This bracket carries the gears of a motor-driven prosthetic digit. The knuckle axis is Y; X runs along the digit, Z to its back.

- It turns 90° on a 3 mm spindle at the origin, round the 8.4 mm wide nose of a fixed block. Open, it is 25° down and stops on the block's flat, 13 mm wide and 3.4 mm below the axis.
- Worm shaft: along Z at X = -11, in two 4.2 mm bushes, whose 0.5 mm inner flanges seat at Z = ±4.05.
- Gearmotor: along X at Z = 11.5, nose M8 x 0.5, seated at X = 6.5. Its shaft needs a 4.2 mm bush ending at X = -3.15. Mitre gears, 7.5 mm across, join the shafts.
- Digit barrel on X = 6.5, at (Y, Z): M1.6 screws (±4.5, 3.4) and (0, 17.8), 0.8 mm clip legs (±4.25, 16.9).
- Bushed ways: tendon 2.4 mm at (0, 5.9), leads 1.8 mm at (5.4, 11.5).
- Shell behind X = 4: 12.6 mm inside, pips at X = -4, Z = 1.

Torque 1 N m, worm thrust 130 N. 300 a year.

Worm, wheel and mitre gears only mesh well if all their bores sit in one stiff piece, so I mill it whole from 7075-T6, from six sides.

It is 12 mm wide inside the shell. An open well of 8.6 mm takes the block's nose, wheel and worm, and leaves side walls of 1.7 mm that end in the spindle's lugs. Two 2 mm limbs hold the worm's bushes. Taken as a simple beam, 130 N over 8.6 mm on the 3 x 2 mm beside the hole gives about 140 MPa.

A third limb holds the motor's shaft just behind its gear, which would otherwise bend away from the mesh. Cheeks up to Z = 10 tie this limb to the 2.5 mm motor plate.

The belly has two flat heels, cut at 25°, which lie flush on the block when the digit is open. Inside corners are 1.6 mm, for a 3 mm end mill, or 1.3 mm, for a 2.5 mm one. The two upright corners where the cheeks meet the third limb, from Z = 8 to 10, have 1.6 mm too, as no end mill can cut them sharp.

The part in FreeCAD (millimetres):

```python
"""Gear bracket."""

import math
import FreeCAD as App
import Part
from FreeCAD import Vector

X = Vector(1, 0, 0)
Z = Vector(0, 0, 1)
NX = Vector(-1, 0, 0)
NY = Vector(0, -1, 0)
PITCH = {1.6: 0.35, 2: 0.4, 2.5: 0.45, 3: 0.5, 4: 0.7, 5: 0.8}  # ISO 261 coarse
DRILL_POINT = 118
BOND_GAP = 0.05


class Bore:
    def __init__(self, at, along, d, depth, fit=None, blind=False, head=None, pitch=None):
        self.at, self.along, self.d, self.depth = at, along, d, depth
        self.fit, self.blind, self.head, self.pitch = fit, blind, head, pitch


def polar(r, angle, centre=(0, 0)):
    return centre[0] + r * math.cos(math.radians(angle)), centre[1] + r * math.sin(math.radians(angle))


KNUCKLE_OPEN = 25
WHEEL_MODULE, WHEEL_TEETH = 0.6, 25
WORM_D = 7
WORM_X = -(WHEEL_MODULE * WHEEL_TEETH + WORM_D) / 2
SPINDLE_D = 3
MOTOR_Z = 11.5
MOTOR_NOSE = (8, 0.5, 2.5)
LIMB, LIMB_FRONT, BRACKET_BACK = (4.05, 6.05), -7.8, -15
BRACKET_HALF, BRACKET_SLOT, LUG_R, PLATE = 6, 4.3, 3, (4, 6.5)
WELL_CORNER, LUG_NECK, HEEL_X = 1.3, 15, (-6.2, -2.5)  # the heels lie flat on the knuckle block when the digit is open
HEEL_DROP, CHEEK_TOP = 3.4, 10  # the cheeks tie the motor plate to the steady
STEADY_X, STEADY_Z = (-5.15, -3.15), (8, 15)  # third limb: carries the motor's shaft just behind its bevel gear
SHELL_PIP = (-4, 1)
CORNER = 1.6  # inside corners left by a 3 mm end mill
COLLAR_R = 7.7
FLANGE_FOOT = 1.4
CLIP_WIRE = 0.8
CLIP_R = 6.8
CLIP_ARC = 56
CLIP_BEND = 1.2
CLIP_FEET = [polar(CLIP_BEND, 90 + s * (CLIP_ARC / 2 + 90), polar(CLIP_R, 90 + s * CLIP_ARC / 2, (0, MOTOR_Z))) for s in (1, -1)]
FLANGE_SCREWS = [(-4.5, 3.4), (4.5, 3.4)]
CROWN_SCREW = (0, MOTOR_Z + 6.3)  # draws the back of the collar to the bracket, from inside the gear case
CROWN_HOLE = Bore(Vector(PLATE[0], *CROWN_SCREW), X, 1.7, PLATE[1] - PLATE[0], head=(3.2, 1.6))
TENDON_Z = MOTOR_Z - 5.4
TENDON_WAY = Bore(Vector(PLATE[1], 0, TENDON_Z - 0.2), NX, 2.4, 2.5)  # both bushed
LEAD_WAY = Bore(Vector(PLATE[1], MOTOR_Z - TENDON_Z, MOTOR_Z), NX, 1.8, 2.5)
BRACKET_HOLES = {
    "plate": [Bore(Vector(PLATE[1], 0, MOTOR_Z), NX, MOTOR_NOSE[0], 3, "tap", pitch=MOTOR_NOSE[1]),
              Bore(Vector(STEADY_X[1], 0, MOTOR_Z), NX, 4.2, 2, "ream"), TENDON_WAY, LEAD_WAY,
              *(Bore(Vector(PLATE[1], *p), NX, 1.6, 3.1, "tap", True) for p in FLANGE_SCREWS),
              *(Bore(Vector(PLATE[1], *p), NX, CLIP_WIRE + BOND_GAP, 2.5) for p in CLIP_FEET)],
    "crown": [CROWN_HOLE],
    "limbs": [Bore(Vector(WORM_X, 0, -LIMB[1]), Z, 4.2, 2 * LIMB[1], "ream")],
    "lugs": [Bore(Vector(0, BRACKET_HALF, 0), NY, SPINDLE_D + 0.03, 2 * BRACKET_HALF, "ream"),
             Bore(Vector(SHELL_PIP[0], BRACKET_HALF, SHELL_PIP[1]), NY, 2.5, 2 * BRACKET_HALF)]}


def arc(a, b, c):
    return Part.Arc(*(Vector(p[0], p[1], 0) for p in (a, b, c))).toShape()


def rounded_path(points, closed):
    """Lines through (u, v), joined by tangent arcs at each (u, v, radius)."""
    spots, corners = [Vector(p[0], p[1], 0) for p in points], []
    for k, p in enumerate(points):
        here = spots[k]
        if len(p) < 3:
            corners.append([here])
            continue
        a, b = (spots[k - 1] - here).normalize(), (spots[(k + 1) % len(spots)] - here).normalize()
        half = a.getAngle(b) / 2
        corners.append([here + a * (p[2] / math.tan(half)),
                        here + (a + b).normalize() * (p[2] / math.sin(half) - p[2]),
                        here + b * (p[2] / math.tan(half))])
    edges = []
    for k, corner in enumerate(corners):
        if len(corner) == 3:
            edges.append(Part.Arc(*corner).toShape())
        if closed or k + 1 < len(corners):
            edges.append(Part.LineSegment(corner[-1], corners[(k + 1) % len(corners)][0]).toShape())
    return edges


def outline(points):
    return rounded_path(points, True)


def across(x):
    """Sketch plane (y, z) at x; it extrudes toward +x."""
    return App.Placement(Vector(x, 0, 0), App.Rotation(Vector(1, 1, 1), 120))


def level(z):
    return App.Placement(Vector(0, 0, z), App.Rotation())


def window(u0, u1, v0, v1, r=0):
    return outline([(u, v, r) if r else (u, v) for u, v in ((u0, v0), (u1, v0), (u1, v1), (u0, v1))])


def prism(edges, plane, length):
    """Solid on a closed outline, drawn on the plane and extruded along its normal."""
    solid = Part.Face(Part.Wire(edges)).extrude(Vector(0, 0, length))
    solid.Placement = plane
    return solid


def drilled_size(hole):
    """Diameter and full depth of the drill that starts a hole."""
    if hole.fit == "tap":
        pitch = hole.pitch or PITCH[hole.d]
        return hole.d - pitch, hole.depth + 2 * pitch * hole.blind
    return (round(hole.d - 0.2, 1) if hole.fit == "ream" else hole.d), hole.depth


def drill(shape, holes):
    for hole in holes:
        tools = [Part.makeCylinder(hole.d / 2, hole.depth, hole.at, hole.along)]
        if hole.head:
            tools.append(Part.makeCylinder(hole.head[0] / 2, hole.head[1], hole.at, hole.along))
        if hole.blind:
            d, depth = drilled_size(hole)
            point = d / 2 / math.tan(math.radians(DRILL_POINT / 2))
            tools.append(Part.makeCylinder(d / 2, depth, hole.at, hole.along))
            tools.append(Part.makeCone(d / 2, 0, point, hole.at + hole.along * depth, hole.along))
        for tool in tools:
            shape = shape.cut(tool)
    return shape


def flange_sketch():
    edges = rounded_path([(-COLLAR_R, MOTOR_Z), (-COLLAR_R, FLANGE_FOOT, 2), (COLLAR_R, FLANGE_FOOT, 2), (COLLAR_R, MOTOR_Z)], False)
    return edges + [arc((COLLAR_R, MOTOR_Z), (0, MOTOR_Z + COLLAR_R), (-COLLAR_R, MOTOR_Z))]


def lug_sketch(back, top, *belly):
    """Side view of a gear case: the lug round the spindle, and the cheek that runs back to the worm."""
    start, end = polar(LUG_R, LUG_NECK), polar(LUG_R, -70)
    edges = rounded_path([start, (PLATE[0], FLANGE_FOOT), (PLATE[0], top), (back, top), (back, -LIMB[1]), *belly, end], False)
    return edges + [arc(end, polar(LUG_R, (LUG_NECK - 70) / 2), start)]


cos, sin = polar(1, KNUCKLE_OPEN)
well = [(x, s * BRACKET_SLOT, r) for x, s, r in ((LIMB_FRONT, -1, CORNER), (PLATE[0], -1, WELL_CORNER), (PLATE[0], 1, WELL_CORNER), (LIMB_FRONT, 1, CORNER))]

side = App.Placement(Vector(0, BRACKET_HALF, 0), App.Rotation(X, 90))
bracket = prism(lug_sketch(BRACKET_BACK - 1, LIMB[1], (HEEL_X[0], -LIMB[1]), *((x, (x * sin - HEEL_DROP) / cos) for x in HEEL_X)),
                side, 2 * BRACKET_HALF)
plan = outline([(PLATE[1], -BRACKET_HALF), (PLATE[1], BRACKET_HALF), (BRACKET_BACK, BRACKET_HALF, 5.8), (BRACKET_BACK, -BRACKET_HALF, 5.8)])
bracket = bracket.common(prism(plan, level(-MOTOR_Z), 2 * MOTOR_Z))
bracket = bracket.cut(prism(outline(well), level(-MOTOR_Z), 2 * MOTOR_Z))
bracket = bracket.cut(prism(window(-BRACKET_SLOT, BRACKET_SLOT, -LIMB[0], LIMB[0], 1.3),
                            across(BRACKET_BACK), LIMB_FRONT + CORNER - BRACKET_BACK))

flange = prism(flange_sketch(), across(PLATE[0]), PLATE[1] - PLATE[0])

steady = prism(outline([(-BRACKET_HALF, LIMB[1]), (BRACKET_HALF, LIMB[1]), (BRACKET_HALF, STEADY_Z[1], 4.5), (-BRACKET_HALF, STEADY_Z[1], 4.5)]),
               across(STEADY_X[0]), STEADY_X[1] - STEADY_X[0])
steady = steady.cut(prism(window(-BRACKET_SLOT, BRACKET_SLOT, LIMB[1], STEADY_Z[0]),
                          across(STEADY_X[0]), STEADY_X[1] - STEADY_X[0]))

# The cheeks: beside the opening under the steady they run straight past it, and above that they meet its face in round corners.
cheeks = []
for foot, top, back in ((LIMB[1], STEADY_Z[0], LIMB_FRONT), (STEADY_Z[0], CHEEK_TOP, STEADY_X[1])):
    cheek = prism(window(STEADY_X[1], PLATE[0], -BRACKET_HALF, BRACKET_HALF), level(foot), top - foot)
    cheeks.append(cheek.cut(prism(window(back, PLATE[0], -BRACKET_SLOT, BRACKET_SLOT, CORNER), level(foot), top - foot)))

bracket = bracket.multiFuse([flange, steady, *cheeks]).removeSplitter()
for holes in BRACKET_HOLES.values():
    bracket = drill(bracket, holes)

result = bracket.removeSplitter()
Part.show(result)
```
